Three solenoids trip a circuit breaker by pushing up the fingers of a plate. This part carries them between two partitions of the welded frame.

- Datum: x from the outer partition's inner face, y from the partitions' front edges, z = 0 where the coils stand.
- The inner partition is at x = 141.
- Coils: 34 x 34 mm, centred at x = 26, 62 and 98, y = 29. Each has two M4 screws from below, 11 mm to either side of its centre.
- Their pins end at z = 62 and the fingers are at z = 63, so height matters.
- Wires come down the coils' front faces and run on underneath.
- Slots in the sheets, 4.2 mm high with their top at z = 0.1: y 6.9 to 16.1 in the outer one (3 mm), y 25.9 to 42.1 in the inner one (4 mm).
- The outer partition has a 70 mm hole round y = 54, z = 9.5.
- The coils push with 80, 50 and 50 N.
- 1,000 a year.

The coil pins stand only 1 mm below the fingers, so the shelf's height must come from the parts and not from the welder. I cut it by laser from 4 mm S235 with a tenon at each end. The tenons have 0.1 mm of play above and below in the partitions' slots, and they hold the shelf in place while it is welded.

The outer tenon sits on an ear at the front, from y = 7 to 16. Further back the shelf's end faces the partition's 70 mm hole, where there is no metal to hold it.

Between the ends the shelf is 29 mm deep. Its front edge lies 5 mm behind the coils' faces, which lets the wires turn under it. Six 4.5 mm holes take the coil screws.

If all 180 N acted at mid-span, the moment would be 180 x 141/4 = 6.3 N m. Across a screw hole that is 97 N/mm², well within what S235 bears.

CAD program (OpenSCAD, mm):

```openscad
// Trip shelf. Its front edge is set back for the coils' wires.
// Drawn in its place in the breaker, with x = 0 in the breaker's middle: the brief's datum lies at x = -186, y = 8, z = 185.5.

$fn = 96;

CHASSIS_T = 3;
FRAME_T = 4;
INNER_X = 41;  // the partitions' faces toward the middle
OUTER_X = 186;
INNER_BACK = INNER_X + FRAME_T;
OUTER_BACK = OUTER_X + CHASSIS_T;
COIL_W = 34;
TRIP_COIL_XS = [-88, -124, -160];
TRIP_COIL = [37, 185.5];  // y, z
SHELF_TENONS = [[15, 24], [34, 50]];  // from y to y, in the outer and the inner partition

y = TRIP_COIL[0];
z = TRIP_COIL[1];
outer = SHELF_TENONS[0];
inner = SHELF_TENONS[1];
front = y - COIL_W / 2 + 5;
rear = y + COIL_W / 2;
ear = 8 - OUTER_X;
ear_r = 3;
eps = 0.01;

function arc(centre, r, from, to, steps = $fn / 4) =
    [for (i = [0:steps]) let (a = from + (to - from) * i / steps) centre + r * [cos(a), sin(a)]];

module rect(x0, x1, y0, y1) {
    translate([x0, y0]) square([x1 - x0, y1 - y0]);
}

module plate() {
    polygon(concat(
        [[-OUTER_X, outer[0]]],
        arc([ear - ear_r, outer[0] + ear_r], ear_r, -90, 0),
        arc([ear + ear_r, front - ear_r], ear_r, 180, 90),
        [[-INNER_BACK, front], [-INNER_BACK, rear], [-OUTER_X, rear]]
    ));
}

module coil_screws(x, y) {
    for (dx = [-11, 11])
        translate([x + dx, y]) circle(d = 4.5);
}

module shelf() {
    translate([0, 0, z - FRAME_T])
        linear_extrude(FRAME_T)
            difference() {
                union() {
                    plate();
                    rect(-OUTER_BACK, -OUTER_X + eps, outer[0], outer[1]);
                    rect(-INNER_BACK - eps, -INNER_X, inner[0], inner[1]);
                }
                for (x = TRIP_COIL_XS) coil_screws(x, y);
            }
}

shelf();
```
